- Closes the back of a robot's base and carries all its connections; 400 a year.
- Datum: centre line x = 0, table y = 0.
- Base: flat face 116 wide, 190 high; opening x ±37, y 18 to 169; M4 threads at x ±43, y 68, 133, 174 and x ±25, y 10.5. A rubber seal lies between.
- Outside: power connector at y 38, body 59 × 34 through the panel, M4 screws on 83 × 32; M16 socket at x 17 and M12 air union at x −17, both y 88, with nuts; site earth, M4, at y 76.
- Battery hatch at y 113: holder 56.5 × 19.9 passes through; M3 screws at x ±34.
- Inside: circuit board on M3 standoffs, x ±31, y 129 and 163; earth bar, M3, x ±31.5, y 61.
- The earth bar and site earth need bare metal contact. Splash and dust outside.

Many small things are screwed to this plate from both sides, and nuts behind it would be awkward to reach. It is therefore 4 mm steel, thick enough to be tapped: M4 gets nearly six turns and M3 eight. Only the two round fittings use their own nuts.

The plate measures 98 × 176 mm and laps the base's opening by about 12 mm all round, which leaves room for the seal and the eight fixing screws. A laser cuts the outline, the 60 × 35 mm connector window, the 58 × 21 mm battery window and the large round holes in one go. The thirteen threads are then drilled and tapped in a jig.

Zinc plating protects the steel and still conducts, so earth bar and earth screw make contact without any masking. Paint would have to be kept off both places.

The part in FreeCAD (millimetres):

```python
"""Connector panel."""

import FreeCAD as App
import Part
from FreeCAD import Vector

LEFT, RIGHT = -1, 1
CLEAR = {3: 3.4, 4: 4.5, 5: 5.5, 6: 6.6, 10: 11}
PANEL_HALF = 49
PANEL_LOW = 5
PANEL_HIGH = 181
PANEL_THICK = 4
BOARD_HOLES = (62, 34)
BOARD_HIGH = 146
CONNECTOR_HOLES = (83, 32)
CONNECTOR_CUT = (60, 35)
CONNECTOR_HIGH = 38
PORT_HIGH = 88
PORT_PITCH = 34
CELL_HIGH = 113
HATCH_WINDOW, HATCH_HOLES = (58, 21), 68  # the hatch carries the cell, and comes off the panel from outside
BAR_HIGH = 61
BAR_HOLES = 63
SOCKET_THREAD = 16
UNION_THREAD = 12


def oblong(x0, x1, y0, y1, r):
    """A rectangle with round corners, as thick as the panel."""
    box = Part.makeBox(x1 - x0, y1 - y0, PANEL_THICK, Vector(x0, y0, 0))
    return box.makeFillet(r, [e for e in box.Edges if e.BoundBox.ZLength > PANEL_THICK / 2])


def corners(high, x, y):
    return [(i * x, high + j * y) for i, j in ((-1, -1), (1, -1), (1, 1), (-1, 1))]


def holes(spots, d):
    """Round holes through the panel."""
    return [Part.makeCylinder(d / 2, PANEL_THICK, Vector(x, y, 0)) for x, y in spots]


# x across, y up
PANEL_SCREWS = [(side * (PANEL_HALF - 6), high) for side in (LEFT, RIGHT) for high in (68, 133, 174)]
PANEL_SCREWS += [(side * 25, PANEL_LOW + 5.5) for side in (LEFT, RIGHT)]

HATCH_SPOTS = [(way * HATCH_HOLES / 2, CELL_HIGH) for way in (-1, 1)]
CONNECTOR_SPOTS = corners(CONNECTOR_HIGH, CONNECTOR_HOLES[0] / 2, CONNECTOR_HOLES[1] / 2)
BOARD_SPOTS = corners(BOARD_HIGH, BOARD_HOLES[0] / 2, BOARD_HOLES[1] / 2)
BAR_SPOTS = [(way * BAR_HOLES / 2, BAR_HIGH) for way in (-1, 1)]
EARTH_SPOT = (0, PORT_HIGH - 12)  # takes the site's earth lead

# What the laser cuts
panel = oblong(-PANEL_HALF, PANEL_HALF, PANEL_LOW, PANEL_HIGH, 6)
openings = [
    oblong(-CONNECTOR_CUT[0] / 2, CONNECTOR_CUT[0] / 2,
           CONNECTOR_HIGH - CONNECTOR_CUT[1] / 2, CONNECTOR_HIGH + CONNECTOR_CUT[1] / 2, 3),
    oblong(-HATCH_WINDOW[0] / 2, HATCH_WINDOW[0] / 2,
           CELL_HIGH - HATCH_WINDOW[1] / 2, CELL_HIGH + HATCH_WINDOW[1] / 2, 2),
]
openings += holes(PANEL_SCREWS, CLEAR[4])
openings += holes([(PORT_PITCH / 2, PORT_HIGH)], SOCKET_THREAD + 0.3)
openings += holes([(-PORT_PITCH / 2, PORT_HIGH)], UNION_THREAD + 0.3)

# The holes that are drilled and tapped afterwards
tapped = holes([*CONNECTOR_SPOTS, EARTH_SPOT], 4)  # connector and earth screws
tapped += holes(BOARD_SPOTS + HATCH_SPOTS + BAR_SPOTS, 3)  # standoffs, hatch and earth bar

result = panel.cut(openings + tapped)
Part.show(result)
```
